A two-phase stepper motor needs iron sheets that stack to 83 mm. They carry the flux of its coils and also form the outside of the motor.

- The rotor, on the same axis, is 49.8 mm across with 50 teeth. It must step 1.8° when current passes from one phase to the other. Air gap 0.1 mm a side, ground after stacking.
- Outside: within 86 mm square. M6 screw heads, 10 mm across, pass along the corners at 34.8 mm from both centre lines.
- Four M4 tie screws run through at (25, 38.7) and every 90° on.
- Coils are wound in place by a needle 2.3 mm wide that enters from the bore.
- Flux reverses at up to 833 Hz.
- The whole stack gives 8.5 N m. The sheets must hold together for winding, before the tie screws are in.
- 8.25 million a year, 165 to a stack. The 166th sheet, which ends the stack, is a part of its own: it has holes right through in place of pegs, so that the motor's cover lies flat on it.

Fifty rotor teeth and a 1.8° step ask for neighbouring poles a quarter pitch apart. Eight poles at 45° give 6.25 pitches, which does it. Each has six teeth about 1.2 mm wide, at 7° instead of the rotor's 7.2° to soften the detent torque.

The sheet is 0.5 mm M400-50A, thin enough to limit eddy currents, and comes from a progressive die at this volume. A pole's stem is 10 mm wide. Its flux splits two ways, so the yoke behind it needs only about half that and gets 5.5 mm. The slots open 3.3 mm to the bore, half a millimetre a side round the needle.

Eight half-sheared pegs, 3 mm across and 0.25 mm high, lock each sheet into the next. They stand in the yoke behind the poles. The corners are recessed to flats 57 mm wide, which clears the M6 heads by 1 mm. There are eight tie holes for four screws, so the stack fits either way round.

CAD program (FreeCAD, mm):

```python
"""Stator lamination."""

import math
import FreeCAD as App
import Part
from FreeCAD import Vector

FRAME = 86
FLAT_WIDTH = 57
RECESS_RADIUS = 7
EDGE_RADIUS = 4.5
TIE_AT = (25, 38.7)  # one tie screw; the others follow every 90 degrees
TIE_CLEARANCE = 4.5
SHEET = 0.5  # thinly coated, so that a stack is 98% iron
POLES = 8
BORE = 50  # H6
STEM_WIDTH = 10
SLOT_INNER = 27.5  # axis to the backs of the pole shoes
SLOT_OUTER = 37.5  # axis to the yoke
SLOT_RADIUS = 1.5
SLOT_OPENING = 3.3
POLE_TEETH = 6
POLE_TOOTH_PITCH = 7  # degrees; under the rotor's, to soften the detent torque
TOOTH_WIDTH = 1.2
TOOTH_DEPTH = 1.3
TOOTH_FLANK = 16  # degrees
TOOTH_ROOT_RADIUS = 0.3
GROOVE_AT = 17.3  # two shallow grooves run along each flat
GROOVE_WIDTH = 2.6
GROOVE_DEPTH = 0.3
LOCK_D = 3  # half-sheared pegs that lock sheet to sheet; the die makes them 0.02 tight in their pits, drawn size for size
LOCK_HEIGHT = 0.25
STATOR_LOCK_R = 38.5
POLE_ANGLE = 360 / POLES
ORIGIN = Vector(0, 0, 0)
AXIS = Vector(0, 0, 1)


def tan(degrees):
    return math.tan(math.radians(degrees))


def turned(point, degrees):
    """A point of the cross-section, turned about the axis."""
    return App.Rotation(AXIS, degrees).multVec(Vector(point[0], point[1], 0))


def rounded(points, radii):
    """A polygonal face with a radius at each corner; 0 leaves it sharp."""
    corners = []
    for i, (p, r) in enumerate(zip(points, radii)):
        back = (points[i - 1] - p).normalize()
        ahead = (points[(i + 1) % len(points)] - p).normalize()
        half = back.getAngle(ahead) / 2
        setback = r / math.tan(half)
        middle = p + (back + ahead).normalize() * (r / math.sin(half) - r)
        corners.append((p + back * setback, middle, p + ahead * setback))
    edges = []
    for i, (start, middle, end) in enumerate(corners):
        edges.append(Part.LineSegment(corners[i - 1][2], start).toShape())
        if radii[i] > 0:
            edges.append(Part.Arc(start, middle, end).toShape())
    return Part.Face(Part.Wire(edges))


def through(face):
    """A cutter of that section, right through the sheet."""
    return face.translated(Vector(0, 0, -SHEET)).extrude(Vector(0, 0, 3 * SHEET))


TIE_HOLES = [turned(TIE_AT, a) for a in range(0, 360, 90)]
SPARE_HOLES = [Vector(-p.x, p.y, 0) for p in TIE_HOLES]


def frame_outline():
    """The square with its four recessed corners."""
    flat, side = FLAT_WIDTH / 2, FRAME / 2
    points = [turned(p, a) for a in range(0, 360, 90) for p in ((side, flat), (flat, flat), (flat, side))]
    return rounded(points, [EDGE_RADIUS, RECESS_RADIUS, EDGE_RADIUS] * 4)


def slots():
    """The eight winding slots."""
    half = math.radians(POLE_ANGLE / 2)
    stem = STEM_WIDTH / 2
    inner = (SLOT_INNER - stem * math.sin(half)) / math.cos(half)
    points = [
        Vector(inner, stem, 0),
        Vector(SLOT_OUTER, stem, 0),
        Vector(SLOT_OUTER, SLOT_OUTER * math.tan(half), 0),
        turned((SLOT_OUTER, -stem), POLE_ANGLE),
        turned((inner, -stem), POLE_ANGLE),
    ]
    slot = through(rounded(points, [SLOT_RADIUS] * 5))
    return [slot.rotated(ORIGIN, AXIS, k * POLE_ANGLE) for k in range(POLES)]


def tooth_gap_corners(radius, pitch, beyond=SHEET):
    """One gap between teeth whose tips lie on that radius, on the x axis. Its mouth lies beyond the tips."""
    half = (radius * math.radians(pitch) - TOOTH_WIDTH) / 2
    mouth = [radius - beyond, half + beyond * tan(TOOTH_FLANK)]
    root = [radius + TOOTH_DEPTH, half - TOOTH_DEPTH * tan(TOOTH_FLANK)]
    return [Vector(mouth[0], -mouth[1], 0), Vector(root[0], -root[1], 0),
            Vector(root[0], root[1], 0), Vector(mouth[0], mouth[1], 0)]


def tooth_gap(radius, pitch):
    return through(rounded(tooth_gap_corners(radius, pitch), [0, TOOTH_ROOT_RADIUS, TOOTH_ROOT_RADIUS, 0]))


POLE_GAP_ANGLES = [pole * POLE_ANGLE + (k + 1 - POLE_TEETH / 2) * POLE_TOOTH_PITCH for pole in range(POLES) for k in range(POLE_TEETH - 1)]
STATOR_LOCKS_AT = [turned((STATOR_LOCK_R, 0), k * POLE_ANGLE) for k in range(POLES)]

cutters = []

groove_points = [
    Vector(0, -GROOVE_WIDTH / 2 + GROOVE_DEPTH, 0),
    Vector(2 * GROOVE_DEPTH, -GROOVE_WIDTH / 2 - GROOVE_DEPTH, 0),
    Vector(2 * GROOVE_DEPTH, GROOVE_WIDTH / 2 + GROOVE_DEPTH, 0),
    Vector(0, GROOVE_WIDTH / 2 - GROOVE_DEPTH, 0),
]
groove = through(Part.Face(Part.makePolygon(groove_points + groove_points[:1])))
for y in (-GROOVE_AT, GROOVE_AT):
    placed = groove.translated(Vector(FRAME / 2 - GROOVE_DEPTH, y, 0))
    cutters += [placed.rotated(ORIGIN, AXIS, a) for a in range(0, 360, 90)]

cutters.append(Part.makeCylinder(BORE / 2, 3 * SHEET, Vector(0, 0, -SHEET)))
cutters += slots()

opening = Part.makeBox(2 * SLOT_OPENING, SLOT_OPENING, 3 * SHEET,
                       Vector(SLOT_INNER - SLOT_OPENING, -SLOT_OPENING / 2, -SHEET))
cutters += [opening.rotated(ORIGIN, AXIS, (k + 0.5) * POLE_ANGLE) for k in range(POLES)]

gap = tooth_gap(BORE / 2, POLE_TOOTH_PITCH)
cutters += [gap.rotated(ORIGIN, AXIS, a) for a in POLE_GAP_ANGLES]

for p in TIE_HOLES + SPARE_HOLES:  # eight holes, so that the stack goes in either way round
    cutters.append(Part.makeCylinder(TIE_CLEARANCE / 2, 3 * SHEET, p - Vector(0, 0, SHEET)))

sheet = frame_outline().extrude(Vector(0, 0, SHEET)).cut(cutters)

pits = [Part.makeCylinder(LOCK_D / 2, LOCK_HEIGHT, p) for p in STATOR_LOCKS_AT]
pegs = [pit.translated(Vector(0, 0, SHEET)) for pit in pits]
sheet = sheet.cut(pits).multiFuse(pegs).removeSplitter()

result = sheet
Part.show(result)
```
